Splashed coolant must not enter the joint between a motor's rear housing and its removable cover. Measured from the shaft's axis, both faces share an octagonal outline, 135 mm across flats and 152 mm across chamfers, and the cover's opening is 126.6 mm in diameter, with pockets at the top that leave a 3 mm rim. Four metal stops, 7 mm across, stand on a 140 mm circle at 45° and hold the faces 2.5 mm apart. The joint runs at up to about 90 °C and is opened for service, when the seal should stay with the cover. Yearly need: 2,000.

Nitrile rubber stands coolant and oil at this temperature. With the gap held at 2.5 mm I choose 3 mm sheet, which is squeezed by 17 %: enough to follow machined faces without bowing the flange between its four screws.

The outline follows the housing, and the 126 mm opening leaves a band 4.5 mm wide at the flats. Holes of 7.4 mm clear the stops by 0.2 mm all round, so no rubber is caught under metal. The sheet is self-adhesive and stays on the cover. A flat shape with plain holes needs only a steel-rule die.

The model, in FreeCAD:

```python
"""Cover gasket."""

import math
import FreeCAD as App
import Part
from FreeCAD import Vector

BODY_FLATS = 135
BODY_CORNERS = 152  # across the chamfers
BODY_EDGE = 2
COVER_CIRCLE = 140
COVER = 132
COVER_WALL = 3
COVER_GASKET = (3, 2.5)  # free, squeezed
GASKET_STOP = 7  # cast on round each screw


def polar(radius, degrees):
    return radius * math.cos(math.radians(degrees)), radius * math.sin(math.radians(degrees))


def on_circle(diameter, count, first=45):
    return [polar(diameter / 2, first + 360 * k / count) for k in range(count)]


def body_corners():
    flat = BODY_FLATS / 2
    half = BODY_CORNERS / 2 * math.sqrt(2) - flat
    return [(flat, half), (half, flat), (-half, flat), (-flat, half), (-flat, -half), (-half, -flat), (half, -flat), (flat, -half)]


def body_outline():
    points = [Vector(x, y, 0) for x, y in body_corners()]
    return Part.Face(Part.makePolygon(points + points[:1]))


def holes(places, diameter, start, end):
    """Plain round holes from z = start to z = end."""
    return [Part.makeCylinder(diameter / 2, end - start, Vector(x, y, start)) for x, y in places]


gasket = body_outline().extrude(Vector(0, 0, COVER_GASKET[0]))
upright = [e for e in gasket.Edges if abs(e.Vertexes[0].Z - e.Vertexes[-1].Z) > COVER_GASKET[0] / 2]
gasket = gasket.makeFillet(BODY_EDGE, upright)
gasket = gasket.cut(holes([(0, 0)], COVER - 2 * COVER_WALL, 0, COVER_GASKET[0]))
gasket = gasket.cut(holes(on_circle(COVER_CIRCLE, 4), GASKET_STOP + 0.4, 0, COVER_GASKET[0]))

result = gasket
Part.show(result)
```
